- The operator of a solar cell scriber pushes each cell against a rear stop and this one, on the right. Positions count from the table's middle.
- Cell: 0.18 mm thick, 156 to 210 mm square. Its right edge belongs at 105 mm, and its rear edge at 105 mm. It must not slip under the stop.
- Scribes run off the right edge, with the beam on up to 106.5 mm. For thirds, none is nearer than 52 mm to the rear edge.
- Glass under the cell ends at 118 mm. The table's rim runs from 118.5 to 125 mm, and may be slightly higher or lower than the glass.
- On the rim, 121.75 mm to the right: M3 threads at 97, -11 and -119 mm, and 3 mm dowels (m6) 2 mm high at 81 and -103 mm (rear positive).
- The nozzle passes 16 mm above the glass.
- The stop comes off to change the glass, and must return to its place. Hand push: 100 N.
- 120 a year.

A cell only 0.18 mm thick finds any gap, so the stop has to lie on the glass even where glass and rim differ in height. Its underside is relieved by 0.4 mm between a toe on the glass and a 1 mm heel on the rim's outer edge. The screws sit between the two, and rock the strip on its heel until the toe touches.

- The strip is 228 x 20 x 2 mm. Only a 15 mm finger at the rear touches the cell.
- Along the rest, the edge is set back 5 mm, to 110 mm. The beam stops at 106.5 mm, so it never cuts the stop.
- A round hole and a slot go over the dowels. The hole fixes the place; the slot takes up error in their spacing.
- Both are 3.05 mm wide, because m6 dowels measure 3.002 to 3.008 mm: at 3.00 mm the strip would jam on them, and could not rock freely. The least play, 0.042 mm, lets it take up 0.042 x 13 / 1.6 = 0.34 mm between glass and rim; the most, 0.048 mm, still brings the finger back to within 0.03 mm either way.
- A push at the finger's end loads the rear dowel's hole most: 100 x 206 / 184 / (3 x 1.6) = 23 MPa.

It is milled from 6061 sheet, which gives a clean contact edge.

CAD program (OpenSCAD, mm):

```openscad
// Side stop. Its edge is set back where the scribes run off the cell.
// The origin is the middle screw hole, at the underside: 121.75 mm to the right of the table's middle and 11 mm in front of it. x points right, y to the rear.

$fn = 96;
eps = 0.01;

CLEAR_3 = 3.4;
TABLE = 250;
TABLE_R = 2;
GLASS = 236;
RECESS = GLASS + 1;
CELL = 210;  // the stops centre a 210 cell
STRIP_T = 2;
STRIP_L = 228;
STRIP_HOLES = [-108, 0, 108];
STRIP_W = (TABLE - CELL) / 2;
RIM_MIDDLE = (TABLE + RECESS) / 4;
STRIP_HEEL = 1;
STRIP_RELIEF = 0.4;
STRIP_X = (TABLE - STRIP_W) / 2 - RIM_MIDDLE;
STRIP_DOWELS = [92, -92];
STRIP_DOWEL_HOLE = 3.05;  // play on the 3 mm dowels (m6), so that the strip lifts off and rocks
STRIP_DOWEL_SLOT = 5;
// the side stop touches the cell only at its rear corner
SIDE_FINGER = 15;
SIDE_SET_BACK = 5;
SIDE_TOE = 7;

STRIP_EDGE = STRIP_X - STRIP_W / 2;
STRIP_BACK = STRIP_X + STRIP_W / 2 - STRIP_HEEL;
SET_BACK_END = STRIP_L / 2 - SIDE_FINGER;

// A through hole of the given depth, from z = 0 up.
module hole(d, depth) {
    translate([0, 0, -eps])
        cylinder(d = d, h = depth + 2 * eps);
}

// A through slot along y, length measured over its round ends.
module slot(length, width, depth) {
    hull()
        for (side = [-1, 1])
            translate([0, side * (length - width) / 2, 0])
                hole(width, depth);
}

// A plate with round corners.
module slab(w, h, r, t) {
    linear_extrude(t)
        offset(r = r)
            square([w - 2 * r, h - 2 * r], center = true);
}

// It rocks on its heel until its toe lies on the glass, so that no cell slips under it; two dowels bring it back to its place.
module strip_blank(toe) {
    difference() {
        translate([STRIP_X, 0, 0])
            slab(STRIP_W, STRIP_L, TABLE_R, STRIP_T);
        translate([STRIP_EDGE + toe, -STRIP_L / 2 - eps, -eps])
            cube([STRIP_BACK - STRIP_EDGE - toe, STRIP_L + 2 * eps, STRIP_RELIEF + eps]);
        for (y = STRIP_HOLES)
            translate([0, y, 0])
                hole(CLEAR_3, STRIP_T);
        translate([0, STRIP_DOWELS[0], 0])
            hole(STRIP_DOWEL_HOLE, STRIP_T);
        translate([0, STRIP_DOWELS[1], 0])
            slot(STRIP_DOWEL_SLOT, STRIP_DOWEL_HOLE, STRIP_T);
    }
}

difference() {
    strip_blank(SIDE_TOE);
    translate([STRIP_EDGE, SET_BACK_END - STRIP_L / 2, 0])
        slot(STRIP_L, 2 * SIDE_SET_BACK, STRIP_T);
}
```
